The travel drive of a pallet shuttle hangs on the rear axle, and a torque arm reaches forward to the front axle to stop it from swinging. I need the piece between that arm and the front axle.

The axle is 30.01 in diameter and turns at up to 214 rpm. The arm is a steel plate, 8 thick, square to the axle. Its end is a fork with a slot 40.3 high, open to the front and closed 30 behind the axle's centre. Two collars, 54 across, sit on the axle with 21 between them.

Hold the arm up, down and sideways, but leave it free along the lane, so that it never sets the distance between the axles. Braking loads it with about 130 N, up or down. There is dust and nobody will grease it. The axle is pushed through last. 300 a year.

A turning axle, dust and no grease call for a plain bearing that runs dry, so this is acetal. At 130 N the bore sees 130 / (30.2 x 20) = 0.2 MPa, and the surface speed is at most 0.34 m/s. Both are light, and the full load comes only while braking.

It is turned from rod: 54 outside, 20 long, bored 30.2. The length leaves 1 mm between the collars. A 0.8 lead at each end of the bore helps the axle in.

A groove 8.3 wide is then milled straight across the top and another across the bottom, down to two flats 40 apart. The fork's prongs run in these with 0.3 of play in all, both in height and sideways. The groove's sides hold the arm sideways, while the straight flats let it slide along the lane. Above and below the axle 4.9 of wall remains.

The part in CadQuery (millimetres):

```python
"""Arm slider. About the axle; x is up."""

import cadquery as cq

AXLE_D = 30
ARM_T = 8
SLIDER, SLIDER_WAIST, SLIDER_PLAY = (AXLE_D + 0.2, 54, 20), 40, 0.3  # the arm's fork holds it up and down and leaves it free along the lane, so the arm never sets the wheelbase


def turned(profile):
    """A round body about z from (radius, z) points."""
    return cq.Workplane("XZ").polyline(profile).close().revolve(360, (0, 0, 0), (0, 1, 0))


SLIDER_LEAD = 0.8

r, big, half = [size / 2 for size in SLIDER]
slider = turned([(r + SLIDER_LEAD, half), (big, half), (big, -half), (r + SLIDER_LEAD, -half), (r, SLIDER_LEAD - half), (r, half - SLIDER_LEAD)])
slider = slider.cut(
    cq.Workplane("XY")
    .rarray(SLIDER_WAIST + big, 1, 2, 1)
    .box(big, SLIDER[1], ARM_T + SLIDER_PLAY)
)

result = slider
```
